A breathing membrane on top of a drone's turret lets the barometer feel the outside air, and needs a guard against fingers, stones and jets of water. The membrane is 29 mm across and 0.3 mm thick, stuck to the middle of a flat 35 mm across. Under it, a 23 mm opening is crossed by two ribs along x and y. Around it, on the diagonals and 16 mm from the centre, are four blind holes 2.1 mm across and 1 mm deep. Air must pass freely, salt must be rinsed off the membrane without removing the guard, and nothing may touch it. The guard sits in full sun and sea spray and may add 3 mm of height; one for each of 3,000 aircraft a year.

A guard that needs both air and rinsing can't sit flat on the turret, so this one stands on legs.

It is a polycarbonate disc 35 mm across, as wide as the flat. Four 2 mm pins, 1.8 mm long, enter the blind holes by 1 mm and are glued there. They hold the disc 0.8 mm above the turret and 0.5 mm above the membrane. The slot under the rim is open all round except at the pins, about 80 mm², and too low for a finger or a stone.

The disc is closed. Four curved windows, each 4 mm wide on a 9 mm radius, would show the membrane and let fresh water in from above, but they would lie over the open quarters between the turret's ribs. A jet or a thin object aimed straight down one would have a way 4 mm wide to where nothing backs the membrane. The membrane is rinsed through the 0.8 mm slot instead, with fresh water run gently in at one side and out at the other. With the aircraft tilted by 20°, the water falls 10 mm across the membrane, which drives about 1 ml a second through the 0.5 mm above it, three times what that room holds. What clings there is shaken out before flight, so that air can pass.

The disc is 0.9 mm thick at the edge and 1.9 mm in the middle, where a finger would press. The top therefore stands 2.7 mm above the turret. The mould parts at the rim, with the pins in the core half.

The model, in FreeCAD:

```python
"""Vent cap. It stands on four posts over the membrane, so that air and rinsing water get in under its rim. z = 0 is the disc's underside, 0.8 above the turret's flat."""

import math
import FreeCAD as App
import Part
from FreeCAD import Vector

VENT_POST_R, VENT_POST_D, CAP_D, CAP_GAP = 16, 2, 35, 0.8


def sin(degrees):
    return math.sin(math.radians(degrees))


def cos(degrees):
    return math.cos(math.radians(degrees))


def ring_of(radius, count, start=0):
    return [(radius * cos(start + 360 * k / count), radius * sin(start + 360 * k / count)) for k in range(count)]


def post(d, x, y, z0, z1):
    """A post of diameter d at (x, y), from z0 to z1."""
    return Part.makeCylinder(d / 2, abs(z1 - z0), Vector(x, y, min(z0, z1)))


rim = Part.makeCylinder(CAP_D / 2, 0.9)
slope = Part.makeCone(CAP_D / 2, CAP_D / 2 - 4, 1, Vector(0, 0, 0.9))
cap = rim.fuse(slope).removeSplitter()  # closed, so that no jet comes down on the membrane
cap = cap.makeFillet(8, [e for e in cap.Edges if e.BoundBox.ZMin > 1.9 - 0.01])

posts = [post(VENT_POST_D, x, y, 0, -CAP_GAP - 1) for x, y in ring_of(VENT_POST_R, 4, 45)]
cap = cap.multiFuse(posts).removeSplitter()

result = cap
Part.show(result)
```
